Inside a relief valve, a nut moves along a turning screw and sets the spring. It must not turn itself. Take its spring-side end as datum, with the screw's flange 6 mm or more behind it.

The screw is M5 x 0.8. The housing bore is 13.0 mm, with two opposite keyways 2.5 mm wide and 14.0 mm across their floors, ending 0.5 mm short of the flange. The spring is 12.5 mm outside and 7.5 mm inside, bears 3.0 mm behind the datum with up to 480 N, and goes loose when the nut is backed right off; it must stay centred then.

A snap ring of 0.8 mm wire on the screw, 5.8 mm across, ends the forward travel and must stay in its groove. A fitter may put 3.3 Nm on the screw against either stop. Mineral oil; 10,000 a year.

Against a stop, the keys take the fitter's whole 3.3 Nm. Two keys, 2.3 mm wide and 13.8 mm across, overlap the keyway walls by about 0.4 mm, over 2.5 mm of length at the rear stop. That is 250 N on each, or about 240 MPa, so the nut is 42CrMo4, hardened and tempered.

The disc between the keys is 12.8 mm and slides in the bore. Small milled notches clear the key roots, so no corner radius rubs on the keyway's edges.

In front, a spigot 7.1 mm in diameter and 3 mm long centres the spring even when it is loose. It also gives the thread 5.6 mm of length; the countersink takes the other 0.4 mm of the nut's 6 mm.

The thread's front end has a 45° countersink, 5.8 mm wide. It closes over the snap ring and presses it into its groove. The nut is turned and tapped, and the keys are milled.

CAD program (FreeCAD, mm):

```python
"""Adjusting nut."""

import FreeCAD as App
import Part
from FreeCAD import Vector

KEYWAY_SPAN = 14.0
KEYWAY_W = 2.5
SPIGOT_D = 7.1
LEAD_D = 5.0
NUT_D, NUT_W, NUT_SPIGOT_L, NUT_SINK, KEY_PLAY = 12.8, 3.0, 3.0, 0.4, 0.2
KEY_D, KEY_W = KEYWAY_SPAN - KEY_PLAY, KEYWAY_W - KEY_PLAY
NOTCH_D, NOTCH_X = 2.0, 6.2  # clears the roots of the keys
NUT_L = NUT_W + NUT_SPIGOT_L

flange = Part.makeCylinder(NUT_D / 2, NUT_W, Vector(0, 0, NUT_SPIGOT_L))

# turned a quarter so that the seam stays off the ends of the keys
keys = (
    Part.makeCylinder(KEY_D / 2, NUT_W, Vector(0, 0, NUT_SPIGOT_L))
    .rotated(Vector(0, 0, 0), Vector(0, 0, 1), 90)
    .common(
        Part.makeBox(KEYWAY_SPAN, KEY_W, NUT_L, Vector(-KEYWAY_SPAN / 2, -KEY_W / 2, 0))
    )
)

r = NOTCH_D / 2
slot = Part.Wire(
    [
        Part.LineSegment(Vector(-r, -r, 0), Vector(r, -r, 0)).toShape(),
        Part.Arc(Vector(r, -r, 0), Vector(2 * r, 0, 0), Vector(r, r, 0)).toShape(),
        Part.LineSegment(Vector(r, r, 0), Vector(-r, r, 0)).toShape(),
        Part.Arc(Vector(-r, r, 0), Vector(-2 * r, 0, 0), Vector(-r, -r, 0)).toShape(),
    ]
)
notch = Part.Face(slot).extrude(Vector(0, 0, NUT_W))
notches = [
    notch.translated(Vector(x, y, NUT_SPIGOT_L))
    for x in (-NOTCH_X - r, NOTCH_X + r)
    for y in (-KEY_W / 2 - r, KEY_W / 2 + r)
]
spigot = Part.makeCylinder(SPIGOT_D / 2, NUT_SPIGOT_L)

bore = Part.makeCylinder(LEAD_D / 2, NUT_L)
sink = Part.makeCone(LEAD_D / 2 + NUT_SINK, LEAD_D / 2, NUT_SINK)

nut = flange.fuse(keys)
for notch in notches:
    nut = nut.cut(notch)
nut = nut.fuse(spigot).cut(bore).cut(sink).removeSplitter()

result = nut
Part.show(result)
```
